A rover's forward camera sits on a small shelf in front of a square pole. This part closes the pole's top and holds the shelf. One is needed a year. The datum is the pole's axis at its top end.

- Pole: 25 mm square tube, with a 4.5 mm hole across it, 12 mm below the top.
- The shelf's flat back, 32 mm wide, lies 58 mm ahead of the axis, from 4 mm above the datum to 59 below.
- Two 2.9 mm thread-forming screws hold the shelf, 50 mm below the datum and 10 mm to each side. They enter about 9 mm.
- The camera's lead comes down beside the pole and is tied to this part.
- Load: 0.1 kg of camera and shelf, about 100 mm ahead of the axis, at 2 g.
- Sun, dust and vibration.

The load is only 2 N, so the interfaces set the shape. They lie on three sides, with a blind square socket among them. Sintering in PA12 makes that in one piece without supports, and the nylon takes thread-forming screws well.

The socket is 25.5 mm square and 22 mm deep, with side walls of 3.25 mm and a 4 mm roof. A 4.5 mm cross hole, 12 mm down, lines up with the pole's.

An arm leads forward to the shelf's plane at 58 mm, and a hanger drops from it to 100 mm below the datum. Between hanger and pole 19.5 mm stay free, so a tie can go round the arm for the lead.

The shelf screws get 2.3 mm pilot holes, 11 mm deep, in solid nylon. Below them the hanger is hollow with 4 mm walls. It is open at the bottom, so loose powder falls out. A round boss stands on top.

The model, in CadQuery:

```python
"""Pole cap. The pole's top on z = 0."""

import cadquery as cq

POLE = 25
POLE_PLAY = 0.5
POLE_CAP_H, POLE_CAP_TOP, POLE_CAP_W, POLE_CAP_REACH, POLE_CAP_SCREW, HANGER_L, HANGER_T = 22, 4, 32, 58, 12, 78, 26
HANGER_SCREWS = [(-10, -50), (10, -50)]
CLEAR = {2.5: 2.9, 3: 3.4, 4: 4.5, 5: 5.5, 6: 6.6, 8: 9}
PILOT = 2.3  # for 2.9 thread-forming screws

w, socket = POLE_CAP_W / 2, (POLE + POLE_PLAY) / 2
bottom = -POLE_CAP_H - HANGER_L

body = (
    cq.Workplane("XZ")
    .polyline([
        (w, POLE_CAP_TOP),
        (-POLE_CAP_REACH, POLE_CAP_TOP),
        (-POLE_CAP_REACH, bottom),
        (HANGER_T - POLE_CAP_REACH, bottom),
        (HANGER_T - POLE_CAP_REACH, -POLE_CAP_H),
        (w, -POLE_CAP_H),
    ])
    .close()
    .extrude(w, both=True)
    .edges("|Y")
    .fillet(2)
)
boss = cq.Workplane("XY", origin=(0, 0, POLE_CAP_TOP)).circle(18 / 2).extrude(14)
pole = cq.Workplane("XY").rect(2 * socket, 2 * socket).extrude(-POLE_CAP_H)
pocket = (
    cq.Workplane("XY", origin=(HANGER_T / 2 - POLE_CAP_REACH, 0, bottom))
    .rect(HANGER_T - 8, POLE_CAP_W - 8)
    .extrude(HANGER_SCREWS[0][1] - 7 - bottom)
)
pole_screw = (
    cq.Workplane("XZ", origin=(0, 0, -POLE_CAP_SCREW))
    .circle(CLEAR[4] / 2)
    .extrude(w, both=True)
)
hanger_screws = (
    cq.Workplane("YZ", origin=(-POLE_CAP_REACH, 0, 0))
    .pushPoints(HANGER_SCREWS)
    .circle(PILOT / 2)
    .extrude(11)
)

result = body.union(boss).cut(pole).cut(pocket).cut(pole_screw).cut(hanger_screws)
```
